- The moving part of a shut-off valve inside a removable water tank. It closes the outlet when the tank is pulled off its fixed nipple.
- All distances run inward from the valve seat, a soft flat ring of 3.2 mm inside and 6.4 mm outside diameter.
- The nipple's slotted tip, 2.8 mm across, pushes the poppet 2.6 mm off the seat.
- A guide begins at 12.1 mm: a plain bore of 2.6 mm, 7 mm long and open at its far end.
- A coil spring, 3.3 mm inside and 4 mm outside, stands between guide and poppet and pushes with 1 to 3 N.
- The tank's floor is 5 mm below the axis.
- The poppet must not tilt or jam, and should stop 1.5 mm beyond its open position.
- Always wet. 50,000 a year.

Polypropylene takes up almost no water, so the stem doesn't swell in its guide. The head is 6.6 mm across, just over the seat's 6.4 mm, and 1.5 mm thick. Its face is flat: the nipple's slot lets the water pass.

The stem is 2.4 mm thick, for 0.2 mm of play. At a total length of 19.3 mm, its end still reaches just past the guide's far end when the valve is shut, so nearly the full 7 mm always guide it.

Between head and stem a thicker part, tapering from 3.16 to 3.0 mm, centres the spring. It ends 8 mm behind the face. In the open position that is 1.5 mm short of the guide, which gives the required stop.

The gate lies on the head's rim at its back edge, away from the sealing face.

The part in CadQuery (millimetres):

```python
"""Poppet."""

import cadquery as cq

POPPET_HEAD = (6.6, 1.5)
POPPET_STEM = (2.4, 19.3)
POPPET_SPRING = (4, 0.35, 8)
POPPET_SPARE = 1.5

(head, t), (d, length) = POPPET_HEAD, POPPET_STEM
shoulder = t + POPPET_SPRING[2] - POPPET_SPARE

# The profile (r, z) turned about z.
poppet = (
    cq.Workplane("XZ")
    .polyline([
        (0, 0),
        (head / 2, 0),
        (head / 2, t),
        (1.58, t),
        (1.5, shoulder),
        (d / 2, shoulder),
        (d / 2, length - 0.6),
        (d / 2 - 0.4, length),
        (0, length),
    ])
    .close()
    .revolve(360, (0, 0, 0), (0, 1, 0))
)

result = poppet
```
